A drone's power distribution board sits in a plastic tray under a screwed lid. The joint between them must keep out spray mist and wash water, yet open again for repair. 4,000 a year.

Measured from the centre of the tray's rim, in mm:

- The tray's opening is 96 × 50, with 3 mm corner radii.
- Rim and lid are 104 × 72 overall.
- Six round bosses, up to 5.6 across, stand at (0, ±32) and (±47, ±32). They stop the lid 1.4 above the rim.
- Two lid ribs enter the tray, 0.25 inside its short ends; nothing may overhang there.
- The thin plastic lid is held only by the six small screws, so the seal must close with little force.

Little closing force and a fixed 1.4 mm gap call for soft closed-cell foam. I take a 2 mm EPDM sheet: the bosses stop it at 30% squeeze, however hard the screws are tightened.

The ring follows the tray's opening, 96 × 50 mm inside, so nothing overhangs where the lid's ribs enter. It is 4 mm wide all round. That makes it 104 × 58 mm outside, which uses the full rim at the short ends and passes just inside the screw bosses on the long sides. The screws stay outside the seal, so their holes can't leak into the tray.

The corners have radii of 3 mm inside and 7 mm outside, which keeps the width constant. With one thickness and no holes, the ring is cut from sheet with a steel-rule die.

CAD program (build123d, mm):

```python
"""Hub gasket."""

import math
from build123d import *

ADD = Mode.ADD
CUT = Mode.SUBTRACT
X = Vector(1, 0, 0)
Z = Vector(0, 0, 1)
GASKET_T = 2
GASKET_LAND = 4
GASKET_HOLE = 9  # only for gaskets with holes; this one has none
HUB_ROOM = (96, 50)


def corner_arc(before, corner, after, radius):
    """Start, middle and end of the arc that rounds a corner."""
    a, b = (before - corner).normalized(), (after - corner).normalized()
    half = math.radians(a.get_angle(b)) / 2
    setback = radius / math.tan(half)
    return corner + a * setback, corner + (a + b).normalized() * (radius / math.sin(half) - radius), corner + b * setback


def outline(points, radius=0):
    """A sketch through corners (x, y) or (x, y, radius)."""
    corners, runs, edges = [Vector(*p[:2]) for p in points], [], []
    for k, p in enumerate(points):
        r = p[2] if len(p) > 2 else radius
        runs.append(corner_arc(corners[k - 1], corners[k], corners[(k + 1) % len(points)], r) if r else (corners[k],))
    for last, run in zip(runs[-1:] + runs, runs):
        if (run[0] - last[-1]).length > 1e-6:
            edges.append(Edge.make_line(last[-1], run[0]))
        if len(run) > 1:
            edges.append(Edge.make_three_point_arc(*run))
    face = Face(Wire(edges))
    return face if face.normal_at().Z > 0 else outline(points[::-1], radius)


def oblong_corners(length, width, radius):
    return [(x * length / 2, y * width / 2, radius) for x, y in ((-1, -1), (1, -1), (1, 1), (-1, 1))]


def prism(sketch, z0, z1, draft=0):
    """The sketch drawn from z0 to z1, narrowing by draft on the way."""
    rise = Z * abs(z1 - z0)
    solid = Solid.extrude_taper(sketch, rise, draft) if draft else Solid.extrude(sketch, rise)
    return Pos(0, 0, z0) * (solid if z1 > z0 else solid.mirror(Plane.XY))


def pad(sketches, z0, z1, draft=0, on=Plane.XY, mode=ADD):
    """Extrudes one sketch, or a list of them, from z0 to z1 above a plane."""
    add([on.location * prism(s, z0, z1, draft) for s in (sketches if isinstance(sketches, list) else [sketches])], mode=mode)


def posts(points, d, z0, z1, draft=0, on=Plane.XY, mode=ADD):
    """Round bosses or holes, d across at z0, narrowing by draft toward z1."""
    height = abs(z1 - z0)
    planes = [Plane((*p, z0), x_dir=X, z_dir=Z * (z1 - z0)) for p in points]
    tip = d / 2 - height * math.tan(math.radians(draft))
    add([on.location * (Solid.make_cone(d / 2, tip, height, p) if draft else Solid.make_cylinder(d / 2, height, p)) for p in planes], mode=mode)


def gasket(rim, window, holes=()):
    with BuildPart() as foam:
        pad(outline(rim), 0, GASKET_T)
        pad(outline(window), 0, GASKET_T, mode=CUT)
        if holes:
            posts(holes, GASKET_HOLE, 0, GASKET_T, mode=CUT)
    return foam.part


HUB_GASKET = [oblong_corners(HUB_ROOM[0] + 2 * land, HUB_ROOM[1] + 2 * land, 3 + land) for land in (GASKET_LAND, 0)]

result = gasket(*HUB_GASKET)
```
